- Ties a pair of steel clamp channels together across a transformer yoke. The channels' own bolts are 524 mm apart, so their middle needs another 5.5 kN of squeeze at each of two places, 100 mm either side of centre.
- In cross-section, measured from the yoke's window edge and mid-depth: yoke and liners reach ±66 mm. The channels' flange tips are at ±116 mm, from 32 to 96 mm away from the window.
- In the window, insulating tubes leave 44 mm along the yoke, and the windings end 20 mm from its edge.
- The yoke carries 15 mWb at 60 Hz, which induces 4 V in any closed turn round it.
- Windings beside it reach 190 °C. The whole core is varnished and baked.
- Four per transformer, two of them fitted after the core's windows are closed; 6,000 a year.

A steel strap here would be a shorted turn: it encloses the yoke's full flux, and 4 V would drive a heavy current round it. The band is therefore resin-glass tape.

Two of the four have to pass through a window that is already closed, so the band is wound in place, turn on turn, and cures in the varnish bake. The path runs across the yoke's window edge, slants out to the channel tips and returns over their far side.

Wound to 3 kN, it pulls each channel inward with 3 kN on the straight run. The slanted run adds 3 x 50 / 59 = 2.5 kN, which makes the 5.5 kN asked. The section of 25 x 2 mm then carries 3,000 / 50 = 60 MPa.

A width of 25 mm leaves 9.5 mm to the insulating tube on each side, and a thickness of 2 mm leaves 18 mm to the windings.

The part in OpenSCAD (millimetres):

```openscad
// Yoke band.

$fn = 96;

SKIN = 1.52;
RAIL_H = 80;
FLOOR_Z = RAIL_H + SKIN;
PAD_T = 12;
LEG = 90;
STACK = 120;
WINDOW_H = 380;
CORE_H = WINDOW_H + 2 * LEG;
CLAMP_W = 50;
CLAMP_H = 64;
BOARD_T = 6;  // a liner, a packer or a pair of wedges; the liners carry the clamps' pressure over the core's joints
CLAMP_Y = STACK / 2 + BOARD_T;
// glass tape through each window, wound to 3 kN, holds the clamps' middle to the yoke
BAND_W = 25;
BAND_T = 2;
BLOCK_H = 52;
WINDING_H = 340;
LOWER_Z = FLOOR_Z + PAD_T;
CORE_Z = LOWER_Z + BOARD_T;
MID_Z = CORE_Z + CORE_H / 2;
COIL_TOP = MID_Z + WINDING_H / 2;
UPPER_Z = COIL_TOP + BLOCK_H;

// the clamps' near tips, from the yoke's window edge
x = CLAMP_Y + CLAMP_W;
y = UPPER_Z - MID_Z - WINDOW_H / 2;

module inside() {
    polygon([
        [CLAMP_Y, 0], [x, y], [x, y + CLAMP_H],
        [-x, y + CLAMP_H], [-x, y], [-CLAMP_Y, 0]
    ]);
}

module band() {
    linear_extrude(height = BAND_W, center = true)
        difference() {
            offset(r = BAND_T) inside();
            inside();
        }
}

band();
```
